- Turns two wheels from one bevel gear in an insect-sized robot.
- Places along the axle, from its middle:
  - ball bearings with a 0.5 bore, 2.6 to 3.2 on both sides;
  - gear, 0.55 to 2.4 on one side only;
  - wheel hubs, 3.2 to 5.0 on both sides.
- Gear and hubs have 0.5 bores with a flat 0.13 from the centre, and are bonded on.
- The axle is pushed in from the side away from the gear, and must find its own place along the gear.
- Torque: 0.85 mNm at peak, 2.8 when a wheel is forced round by hand.
- Dry room air. Twenty a year.

At half a millimetre, hard drawn wire is already nearly an axle. I cut stainless spring wire of 0.5 to a length of 10 and lap it to 0.48, which leaves 0.01 a side for the bond.

The flats are ground 0.12 deep, so they lie 0.12 from the centre and clear the bores' flats by 0.01. The long one runs from 0.55 to the end, through the gear and one hub. It starts exactly at the gear's nose: the full round behind it can't enter the flatted bore, and that stops the axle in its place. The short one, 1.9 long, serves the other hub. In between, the wire stays round.

Beside a flat there is still room for a 0.36 round. Counted as that alone, it bears 93 MPa at peak and about 310 when forced, which is easy for spring steel. The ends have 0.05 chamfers to enter the bores.

The part in FreeCAD (millimetres):

```python
"""Axle. The long flat runs through the gear and one hub, and its end stops on the gear's nose; the short one runs through the other hub."""

import FreeCAD as App
import Part
from FreeCAD import Vector

WIDTH = 10
LINK_WIDTH = 6.4
LEAD_IN = 0.1  # the short flat runs so far past its hub's inner end
SHAFT_D = 0.48  # 0.5 wire, lapped to within 0.005 of this: a slip fit with room for the glue
SHAFT_FLAT = 0.12  # depth of the flats that drive hubs and bevel gears
SHAFT_CHAMFER = 0.05
BEVEL_FRONT = 0.55
AXLE_FLATS = [(-WIDTH / 2, -LINK_WIDTH / 2 + LEAD_IN), (BEVEL_FRONT, WIDTH / 2)]


def make_pivot_shaft():
    shaft = Part.makeCylinder(SHAFT_D / 2, WIDTH, Vector(0, 0, -WIDTH / 2))
    return shaft.makeChamfer(SHAFT_CHAMFER, [e for e in shaft.Edges if isinstance(e.Curve, Part.Circle)])


axle = make_pivot_shaft()
for start, end in AXLE_FLATS:
    corner = Vector(SHAFT_D / 2 - SHAFT_FLAT, -SHAFT_D / 2, start)
    axle = axle.cut(Part.makeBox(SHAFT_D, SHAFT_D, end - start, corner))

result = axle.removeSplitter()
Part.show(result)
```
